This is the back half of a robot's left forearm, a hollow shell between the elbow's rim and the wrist cuff. Take the elbow axis as zero, x outward, z up along the forearm, with the mid-plane between front and back.

The front half meets it there, with pilots for 2.9 mm screws at (5, −35), (21, −31) and (±22, −74). The elbow's rim and the cuff each reach in with 3.2 thick tongues, centred on the mid-plane and drilled 3.3 at those same places: the first two belong to the rim, the others to the cuff. The rim's lower edge is an arc through (−40, −50), (0, −2.5) and (40, 13.5), cut off level at −32.5 on the inner side. The cuff's top edge lies at −82, where the forearm is 74 wide; outsides run flush.

When the robot is lifted by its hands, 27 N acts across the forearm 145 below the elbow. White, unpainted, no fasteners seen from the front. 1,000 a year.

The forearm is a plain shell whose work is to clamp its neighbours, so this half is an ABS moulding with a 2.2 mm wall and draft toward the mid-plane.

Four wells stand up from the wall to 1.6 mm from the mid-plane, exactly where the tongues begin. Tightening the screws squeezes each tongue between this half and the front one. The wells are 9.5 mm outside with a 6.3 mm counterbore. That leaves 3 mm of floor under each head and lets a 16 mm screw reach about 10 mm into the front half. All heads are at the back, out of sight.

Lifting puts 27 × (145 − 74) = 1.9 N m on the cuff's joint. Its screws are 44 mm apart, so they share it at about 44 N each. The rim's pair is only 16.5 mm apart and sees about 180 N each if the shell's edges carry nothing. The top edge follows the rim with a 0.3 mm seam.

The part in CadQuery (millimetres):

```python
"""Forearm rear left."""

import math
import cadquery as cq

FOREARM = ((-110, 31, -30, 30, 2.3), (-107, 34.5, -33.5, 33.5, 2.3), (-99, 36.4, -35.4, 35.4, 2.3), (-76, 37, -36, 36, 2.3), (-25, 33.5, -34.5, 34.5, 2.3), (30, 32, -33, 33, 2.3))
ARM_WALL = 2.2
DRAFT = 0.7  # degrees: on bosses, ribs and edges, and in bores
SLOPE = math.tan(math.radians(DRAFT))
SEAM = 0.3
TAP_CLEAR, TAP_HEAD = 3.3, 6.3
WELL_D = 9.5
BOSS_FLOOR = 3
MOUTH, MOUTH_RIM = ((-40, -42), (0, 5), (40, 22)), (8, 7.5, 8.5)  # the mouth's arc from inside to outside, and the pink rim's height there
MOUTH_FOOT = -32.5
CUFF_Z, CAP_LUGS, CUFF_LUGS = -82, ((5, -35), (21, -31)), ((-22, -74), (22, -74))


def even(rows, count):
    """Rows at even steps, on curves that pass through the given ones and never overshoot them."""
    steps = [math.hypot(b[0] - a[0], max(abs(v - u) for u, v in zip(a[1:4], b[1:4]))) for a, b in zip(rows, rows[1:])]
    rates = [[(v - u) / h for u, v in zip(a, b)] for a, b, h in zip(rows, rows[1:], steps)]
    slopes = [rates[0], *([2 * p * q / (p + q) if p * q > 0 else 0 for p, q in zip(a, b)] for a, b in zip(rates, rates[1:])), rates[-1]]
    for i in range(count):
        s, k = i * sum(steps) / (count - 1), 0
        while k < len(steps) - 1 and s > steps[k]:
            s, k = s - steps[k], k + 1
        t, h = s / steps[k], steps[k]
        yield [(1 + 2 * t) * (1 - t) ** 2 * a + t * (1 - t) ** 2 * h * p + t * t * (3 - 2 * t) * b + t * t * (t - 1) * h * q for a, b, p, q in zip(rows[k], rows[k + 1], slopes[k], slopes[k + 1])]


RING, SIDE_POINTS = 24, (6, 18)


def ring(z, half, front, back, full):
    """Points round one row, from the middle of the back. The row leans in from its widest line, for draft."""
    for k in range(RING):
        s, c = math.sin(2 * math.pi * k / RING), math.cos(2 * math.pi * k / RING)
        r = (abs(s) ** full + abs(c) ** full) ** (-1 / full)
        y = (back if c > 0 else -front) * r * c
        yield cq.Vector((SLOPE * abs(y) - half) * r * s, y, z)


def hoop(points):
    a, b = SIDE_POINTS
    edges = []
    for side, way in ((points[a:b + 1], 1), (points[b:] + points[:a + 1], -1)):
        step = way * abs(side[1].y - side[0].y)
        tangents = [cq.Vector(SLOPE, -1, 0) * step, cq.Vector(SLOPE, 1, 0) * step]
        edges.append(cq.Edge.makeSpline(side, tangents=tangents, parameters=list(range(len(side))), scale=False))
    return cq.Wire.assembleEdges(edges)


def skin(rows, depth=0):
    """The smooth solid through the rows, or the one that lies an even depth under it."""
    grid = [list(ring(*row)) for row in even(rows, 2 * len(rows) + 2)]

    def normal(i, k):
        along = cq.Vector(0, k - RING / 2, 0) if k in SIDE_POINTS else grid[i][(k + 1) % RING] - grid[i][k - 1]
        return along.cross(grid[min(i + 1, len(grid) - 1)][k] - grid[max(i - 1, 0)][k]).normalized()

    run = [[p - normal(i, k) * depth for k, p in enumerate(row)] for i, row in enumerate(grid)]
    for i, z in ((0, rows[0][0] + depth), (-1, rows[-1][0] - depth)):
        run[i] = [cq.Vector(p.x, p.y, z) for p in run[i]]
    return cq.Workplane(obj=cq.Solid.makeLoft([hoop(points) for points in run]))


def posts(places, y, d, long=100):
    """Rods toward the back, of diameter d at their start, which widen toward their end."""
    return cq.Compound.makeCompound([
        cq.Solid.makeCone(d / 2, d / 2 + long * SLOPE, long, cq.Vector(x, y, z), cq.Vector(0, 1, 0))
        for x, z in places
    ])


def under(arc, drops=(0, 0, 0), fall=2 * SLOPE):
    """All below an arc across the arm, lowered by so much at its inner end, middle and outer end. It falls away from the split, for draft."""
    start, middle, end = [(x, z - drop) for (x, z), drop in zip(arc, drops)]
    profile = (
        cq.Workplane("XZ")
        .moveTo(*start)
        .threePointArc(middle, end)
        .lineTo(end[0], -150)
        .lineTo(start[0], -150)
        .close()
    )
    return cq.Workplane(obj=cq.Solid.extrudeLinear(profile.val(), [], cq.Vector(0, 50, -50 * fall)))


WEB = 1.6  # what the arm's screws clamp to each side of the split


def under_rim(gap):
    """All below the forearm's pink rim."""
    top = MOUTH_FOOT - gap
    foot = (
        cq.Workplane("YZ")
        .polyline([(0, -60), (40, -60), (40, top - 40 * 2 * SLOPE), (0, top)])
        .close()
        .extrude(-40)
    )
    return under(MOUTH, [high + gap for high in MOUTH_RIM]).union(foot)


# all behind the seam and above the cuff
cuff = CUFF_Z + 0.1
rear = (
    cq.Workplane("YZ")
    .polyline([(SEAM / 2, cuff + SLOPE * SEAM / 2), (50, cuff + SLOPE * 50), (50, 50), (SEAM / 2, 50)])
    .close()
    .extrude(50, both=True)
)

# the shell, with stock for the screw wells
lugs = CAP_LUGS + CUFF_LUGS
room = skin(FOREARM, ARM_WALL).cut(posts(lugs, WEB, WELL_D, 50))
forearm = skin(FOREARM).cut(room).intersect(rear.intersect(under_rim(SEAM)))

# through holes and deep counterbores for screws that come from behind
bores = cq.Workplane("XZ", origin=(0, WEB, 0)).pushPoints(lugs).circle(TAP_CLEAR / 2).extrude(-BOSS_FLOOR)
result = forearm.cut(bores).cut(posts(lugs, WEB + BOSS_FLOOR, TAP_HEAD))
```
